The pilot of an underwater vehicle wants a bright sighting mark in the forward camera's picture. It stands on a flat plate near the bow, about 0.2 m ahead of the lens. Lens height is 25 mm above the plate.

There is a space 37 mm wide and 75 mm long for it, between the plate's edge and the support of a line reel. A 2.5 mm brass wire, which serves as a fine pointer, must be held in its rear face, on the centre line and 15 mm above the plate. The wire runs straight for 36 mm inside the mark and sticks out aft.

No load but water flow and an occasional knock. It should add no weight under water, down to 10 m. A single one will do.

Adding no weight under water points to closed-cell foam, in yellow so that it shows on camera. I mill it from a block; for one piece nothing simpler is needed.

It is 35 mm wide and 60 mm long, which fits the space with a little to spare, and gives a broad base to bond to the plate. At 38 mm high it rises 13 mm above the lens's height, so the camera sees its rear face against the water ahead.

The wire's hole is 2.6 mm, just loose enough for adhesive, and 36 mm deep. That length matters in foam: a knock on the wire's free end is spread along the hole and doesn't tear its mouth. The upright edges are rounded to 2 mm so that they don't crumble.

The part in OpenSCAD (millimetres):

```openscad
// Marker block.

$fn = 96;

MARKER = [35, 60, 38];
MARKER_EDGE = 2;
WIRE_D = 2.5;
WIRE_Z = 15;
WIRE_IN = 36;
eps = 0.01;

module rectangle_rounded(size, r) {
    offset(r = r)
        offset(delta = -r)
            square(size, center = true);
}

difference() {
    linear_extrude(height = MARKER[2])
        rectangle_rounded([MARKER[0], MARKER[1]], MARKER_EDGE);
    translate([0, MARKER[1] / 2 + eps, WIRE_Z])
        rotate([90, 0, 0])
            cylinder(r = WIRE_D / 2 + 0.05, h = WIRE_IN + eps);
}
```
